Wanted: the grip for a tow tractor's travel lever. The driver holds it all shift, often in gloves, and pushes it forward or back to set speed and direction.

The lever is an 8 mm rod that pivots 64 mm below the grip's foot and swings 30 degrees each way, fore and aft. Its top 16 mm, from the grip's foot upward, are threaded M8. A fixed hand rest runs alongside: its nearest face is 37 mm to the right of the lever's axis, and fingers must pass between. The rental firm's cleaners wipe everything with detergent. We build 120 tractors a year, each with one lever.

A gloved hand wants something round to close on, and a narrower neck so that it doesn't slip off. The knob is 50 mm high, with a foot of 26 mm that swells to about 42.6 mm some 36 mm up. Above the foot no corner is left sharp. Beside the hand rest that leaves 37 − 21.3 = 15.7 mm for a finger. That is too little: a bare finger is about 20 mm thick and a gloved one about 25 mm, so the gap is some 9 mm short. A knob slim enough to cure that would be no grip, so the knob keeps its size, and the hand rest's designer is asked to set the rest 10 mm further to the right, along with the holes for its feet. Its face then stands 47 mm from the lever's axis, which leaves 47 − 21.3 = 25.7 mm, just enough for a gloved finger.

Acetal is tough, pleasant to hold in a cold yard and unharmed by detergent. It cuts cleanly, so the knob is turned from bar; 120 a year would not pay for a mould.

The M8 thread is cut straight into the plastic, 20 mm deep. The lever fills 16 mm of it, two diameters, which is ample for hand forces, and never meets the bottom.

CAD program (CadQuery, mm):

```python
"""Lever knob."""

from math import radians, tan
import cadquery as cq

PITCH = {3: 0.5, 4: 0.7, 5: 0.8, 6: 1, 8: 1.25, 10: 1.5, 12: 1.75}
CORE = {3: 2.5, 4: 3.3, 5: 4.2, 6: 5, 8: 6.8, 10: 8.5, 12: 10.2}
KNOB_THREAD = 20
KNOB_D = 42
KNOB_H = 50
KNOB_NECK = 26


def outline(points):
    """A polygon; a third number rounds that corner."""
    corners = [p[:2] for p in points]
    sketch = cq.Sketch().polygon(corners + corners[:1])
    for x, y, *r in points:
        if r:
            sketch = sketch.reset().vertices(cq.selectors.NearestToPointSelector((x, y, 0))).fillet(r[0])
    return sketch.reset()


def turned(points):
    """A round piece from (diameter, z) or (diameter, z, radius)."""
    section = outline([(d / 2, *rest) for d, *rest in points])
    return cq.Workplane("XZ").placeSketch(section).revolve(360, (0, 0), (0, 1))


def drilled_depth(m, depth):
    return depth + 3 * PITCH[m]


def tapped_room(m, depth):
    """A blind tapped hole above z = 0: thread, spare core and the drill's point."""
    end = drilled_depth(m, depth)
    return turned([(0, 0), (m, 0), (m, depth), (CORE[m], depth), (CORE[m], end), (0, end + CORE[m] / 2 * tan(radians(20)))])


knob = turned([(0, 0), (KNOB_NECK, 0), (KNOB_NECK, KNOB_H * 0.3, 25), (KNOB_D + 2, KNOB_H * 0.7, 14), (KNOB_D - 5, KNOB_H, 7), (0, KNOB_H)])

result = knob.cut(tapped_room(8, KNOB_THREAD))
```
